This arm turns in vacuum on a vertical shaft and carries two elbow pivots; 300 are needed a year. From the shaft's axis and the arm's top face, x toward the elbows, it meets a 60 mm shaft ending at z −34 (four M4 on a 50 circle at 30, 150, 210 and 330 degrees, a 4 mm dowel at 0, a loose 42 mm bearing ring to retain), bearing pairs 24 mm across from z −3 to −35 at x 341, y ±18.5, their 67 × 30 × 3 cover with M3 at x 331 and 351, stop blocks on flats at y ±20 with M4 at x 191 and 211, z −21, and a fitting bracket with M5 at x 123 and pins at 94 and 152. An opposed arm's 126 mm hub turns above z −20, its beam keeps outside radius 79 below that, the floor is 60 mm down, and loads are 12 N and 5 N m at an elbow.

The loads are small: even with both elbows fully loaded, 2 × (12 N × 0.27 m + 5 N m) on the solid 40 × 26 mm root gives about 4 MPa. Stiffness, low weight and true bores decide, so the arm is milled from 6061 billet, with hub and elbow seats bored in one set-up.

The hub lies from z −22 to −48, 2 mm under the opposed hub, and its 152 mm diameter clears the opposed beam by 3 mm. Above it the beam starts as a rounded nose at x 71.5. The 38.5 mm centre hole overlaps the 42 mm bearing ring and retains it.

The beam is 48 mm deep and pocketed from below to 3.5 mm side walls. The skin is 8 mm where the fitting bracket grips and 4 mm farther out. Between those pockets a shallow one, 18 mm deep, leaves solid metal behind the stop blocks' threads. Three hub pockets, 22 mm deep, leave two ribs and a 6 mm ring round the shaft. A 3 mm lip with a 20.5 mm hole holds each upper bearing by its outer ring only.

The model, in FreeCAD:

```python
"""Outer upper arm."""

import math
import FreeCAD as App
import Part
from FreeCAD import Vector

PITCH = {2.5: 0.45, 3: 0.5, 4: 0.7, 5: 0.8, 6: 1, 8: 1.25}
CLEARANCE = {2.5: 2.9, 3: 3.4, 4: 4.5, 5: 5.5, 6: 6.6}
COUNTERBORE = {3: 6.5, 4: 8, 5: 10, 6: 11}
LEAD_IN = 0.4
DOWEL_SLIP_D = 4.03
CLAMP_GAP = 0.3
ELBOW_X, ELBOW_Y = 341, 18.5
ARM_W = 40
ARM_H = 48
ARM_EDGE = 0.8
ELBOW_BLOCK_D, ELBOW_BLEND = 37, 12
LOWER_HUB_D, LOWER_HUB_TOP, LOWER_HUB_BLEND = 152, 22, 15
NOSE_R, NOSE_ANGLE, NOSE_BLEND = 8, 30, 12
OUTER_NOSE_X = 71.5
FIXTURE_X, FIXTURE_PITCH, FIXTURE_DOWEL_D = 123, 29, 6.1  # for the bracket that holds the arm set while it is fitted
ARM_POCKETS = [(104, 180, 40), (184, 218, 18), (222, 314, 44)]  # from, to, depth
ARM_POCKET_W, ARM_POCKET_R = 33, 10
HUB_WALL, HUB_RIB, HUB_POCKET_DEPTH = 4, 6, 22
HUB_SEAT_Z, HUB_BORE = -34, 38.5  # the outer shaft's top face
OUTER_PCD = 50
OUTER_ANGLES = (30, 150, 210, 330)
OUTER_SCREW_Z = -30
STOP_X1 = 222
STOP_Z = -21
STOP_SCREW_X = (191, 211)
ELBOW_BEARING = (12, 24, 6)
ELBOW_LIP_D = 20.5
ELBOW_LIP = 3
ELBOW_COVER_W, ELBOW_COVER_T, ELBOW_COVER_SCREW_X = 30, 3, 10
OUTER_SHAFT_D = 60
CENTRE = [(0, 0)]


def polar(r, angle):
    return r * math.cos(math.radians(angle)), r * math.sin(math.radians(angle))


def grid(xs, ys):
    return [(x, y) for x in xs for y in ys]


def both(v):
    return -v, v


def above(z, points):
    """Places on a face that looks up."""
    return [App.Placement(Vector(x, y, z), App.Rotation()) for x, y in points]


def below(z, points):
    """Places on a face that looks down."""
    return [App.Placement(Vector(x, y, z), App.Rotation(Vector(1, 0, 0), 180)) for x, y in points]


def beside(angle, distance, points):
    """Places (across, z) on an upright face that looks toward the angle."""
    turn = App.Placement(Vector(0, 0, 0), App.Rotation(Vector(0, 0, 1), angle))
    return [turn * App.Placement(Vector(distance, across, z), App.Rotation(Vector(0, 1, 0), 90)) for across, z in points]


def cut_at(part, places, tool):
    for place in places:
        part = part.cut(tool.transformed(place.toMatrix()))
    return part


def bore(part, places, d, depth, lead_in=0):
    part = cut_at(part, places, Part.makeCylinder(d / 2, depth, Vector(0, 0, -depth)))
    if lead_in:
        part = cut_at(part, places, Part.makeCone(d / 2, d / 2 + lead_in, lead_in, Vector(0, 0, -lead_in)))
    return part


def drill_point(part, places, d):
    return cut_at(part, places, Part.makeCone(0, d / 2, 0.3 * d, Vector(0, 0, -0.3 * d)))


def tap(part, places, m, depth, through=False):
    """A thread at its major diameter; a blind one has the tap drill's run-out behind it."""
    part = bore(part, places, m, depth)
    if not through:
        part = bore(part, places, round(m - PITCH[m], 2), depth + 1.6 * PITCH[m])
    return part


def counterbore(part, places, m, depth, sink):
    part = bore(part, places, CLEARANCE[m], depth)
    return bore(part, places, COUNTERBORE[m], sink)


def uprights(solid):
    """The edges that run along z."""
    return [e for e in solid.Edges if e.BoundBox.ZLength > 1]


ELBOWS = grid([ELBOW_X], both(ELBOW_Y))
OUTER_SCREWS, OUTER_DOWEL = [polar(OUTER_PCD / 2, angle) for angle in OUTER_ANGLES], [polar(OUTER_PCD / 2, 0)]
COVER_SCREWS = [(ELBOW_X + x, 0) for x in both(ELBOW_COVER_SCREW_X)]
STOP_SCREWS = [place for side in (1, -1) for place in beside(90 * side, ARM_W / 2, [(-side * x, STOP_Z) for x in STOP_SCREW_X])]


def elbow_slot(width, z, height):
    """A slot-shaped block around both elbow axes."""
    r = width / 2
    x1, x2 = ELBOW_X - r, ELBOW_X + r
    edges = [
        Part.LineSegment(Vector(x2, -ELBOW_Y, z), Vector(x2, ELBOW_Y, z)),
        Part.Arc(Vector(x2, ELBOW_Y, z), Vector(ELBOW_X, ELBOW_Y + r, z), Vector(x1, ELBOW_Y, z)),
        Part.LineSegment(Vector(x1, ELBOW_Y, z), Vector(x1, -ELBOW_Y, z)),
        Part.Arc(Vector(x1, -ELBOW_Y, z), Vector(ELBOW_X, -ELBOW_Y - r, z), Vector(x2, -ELBOW_Y, z)),
    ]
    return Part.Face(Part.Wire([e.toShape() for e in edges])).extrude(Vector(0, 0, height))


def arm_layer(z, height, nose_x=None, hub_d=None, hub_blend=None):
    """A layer of an upper arm: the beam and elbow block, starting at a hub or at a nose that clears the other arm."""
    if hub_d:
        layer = Part.makeCylinder(hub_d / 2, height, Vector(0, 0, z))
        layer = layer.fuse(Part.makeBox(ELBOW_X, ARM_W, height, Vector(0, -ARM_W / 2, z))).removeSplitter()
        roots = [e for e in uprights(layer)
                 if 0 < e.CenterOfMass.x < hub_d / 2 and abs(abs(e.CenterOfMass.y) - ARM_W / 2) < 0.01]
        layer = layer.makeFillet(hub_blend, roots)
    else:
        tip = nose_x + NOSE_R - NOSE_R / math.sin(math.radians(NOSE_ANGLE))
        full = tip + ARM_W / 2 / math.tan(math.radians(NOSE_ANGLE))
        points = [(tip, 0), (full, -ARM_W / 2), (ELBOW_X, -ARM_W / 2), (ELBOW_X, ARM_W / 2), (full, ARM_W / 2), (tip, 0)]
        outline = Part.makePolygon([Vector(x, y, z) for x, y in points])
        layer = Part.Face(outline).extrude(Vector(0, 0, height))
        layer = layer.makeFillet(NOSE_BLEND, [e for e in uprights(layer) if abs(e.CenterOfMass.x - full) < 0.01])
        layer = layer.makeFillet(NOSE_R, [e for e in uprights(layer) if abs(e.CenterOfMass.x - tip) < 0.01])
    layer = layer.fuse(elbow_slot(ELBOW_BLOCK_D, z, height)).removeSplitter()
    corners = [e for e in uprights(layer)
               if e.CenterOfMass.x > STOP_X1 and abs(abs(e.CenterOfMass.y) - ARM_W / 2) < 0.01]
    return layer.makeFillet(ELBOW_BLEND, corners)


def beam_features(part):
    """What both upper arms have: pockets, elbow bores, fixture holes and the stop blocks' threads."""
    for start, end, depth in ARM_POCKETS:
        pocket = Part.makeBox(end - start, ARM_POCKET_W, depth, Vector(start, -ARM_POCKET_W / 2, -ARM_H))
        part = part.cut(pocket.makeFillet(ARM_POCKET_R, uprights(pocket)))
    part = part.cut(elbow_slot(ELBOW_COVER_W + 0.4, -ARM_H, ELBOW_COVER_T + CLAMP_GAP))
    floor = ELBOW_COVER_T + CLAMP_GAP - ARM_H
    part = bore(part, below(floor, ELBOWS), ELBOW_BEARING[1], -floor - ELBOW_LIP, LEAD_IN)
    part = bore(part, above(0, ELBOWS), ELBOW_LIP_D, ELBOW_LIP)
    part = tap(part, below(floor, COVER_SCREWS), 3, 8)
    skin = ARM_H - ARM_POCKETS[0][2]
    part = tap(part, above(0, [(FIXTURE_X, 0)]), 5, skin, through=True)
    part = bore(part, above(0, [(FIXTURE_X + step, 0) for step in both(FIXTURE_PITCH)]), FIXTURE_DOWEL_D, skin)
    part = drill_point(part, above(-skin, [(FIXTURE_X - FIXTURE_PITCH, 0)]), FIXTURE_DOWEL_D)
    return tap(part, STOP_SCREWS, 4, 9.5)


arm = arm_layer(-ARM_H, ARM_H - LOWER_HUB_TOP, hub_d=LOWER_HUB_D, hub_blend=LOWER_HUB_BLEND)
arm = arm.fuse(arm_layer(-LOWER_HUB_TOP, LOWER_HUB_TOP, nose_x=OUTER_NOSE_X)).removeSplitter()
arm = arm.makeChamfer(ARM_EDGE, [e for e in arm.Edges if e.CenterOfMass.z > -0.01])
arm = beam_features(arm)
arm = bore(arm, below(-ARM_H, CENTRE), OUTER_SHAFT_D, ARM_H + HUB_SEAT_Z, LEAD_IN)
arm = bore(arm, above(-LOWER_HUB_TOP, CENTRE), HUB_BORE, ARM_H)
arm = counterbore(arm, above(-LOWER_HUB_TOP, OUTER_SCREWS), 4, ARM_H, -LOWER_HUB_TOP - OUTER_SCREW_Z)
arm = bore(arm, below(HUB_SEAT_Z, OUTER_DOWEL), DOWEL_SLIP_D, -HUB_SEAT_Z - LOWER_HUB_TOP)

# three pockets between the beam's root and two ribs
base = Vector(0, 0, -ARM_H)
pockets = Part.makeCylinder(LOWER_HUB_D / 2 - HUB_WALL, HUB_POCKET_DEPTH, base)
pockets = pockets.cut(Part.makeCylinder(OUTER_SHAFT_D / 2 + HUB_RIB, HUB_POCKET_DEPTH, base))
pockets = pockets.cut(Part.makeBox(LOWER_HUB_D, ARM_W, HUB_POCKET_DEPTH, Vector(0, -ARM_W / 2, -ARM_H)))
for angle in both(125):
    rib = Part.makeBox(LOWER_HUB_D, HUB_RIB, HUB_POCKET_DEPTH, Vector(0, -HUB_RIB / 2, -ARM_H))
    pockets = pockets.cut(rib.rotated(Vector(0, 0, 0), Vector(0, 0, 1), angle))
for pocket in pockets.Solids:
    arm = arm.cut(pocket.makeFillet(ARM_POCKET_R, uprights(pocket)))

result = arm.removeSplitter()
Part.show(result)
```
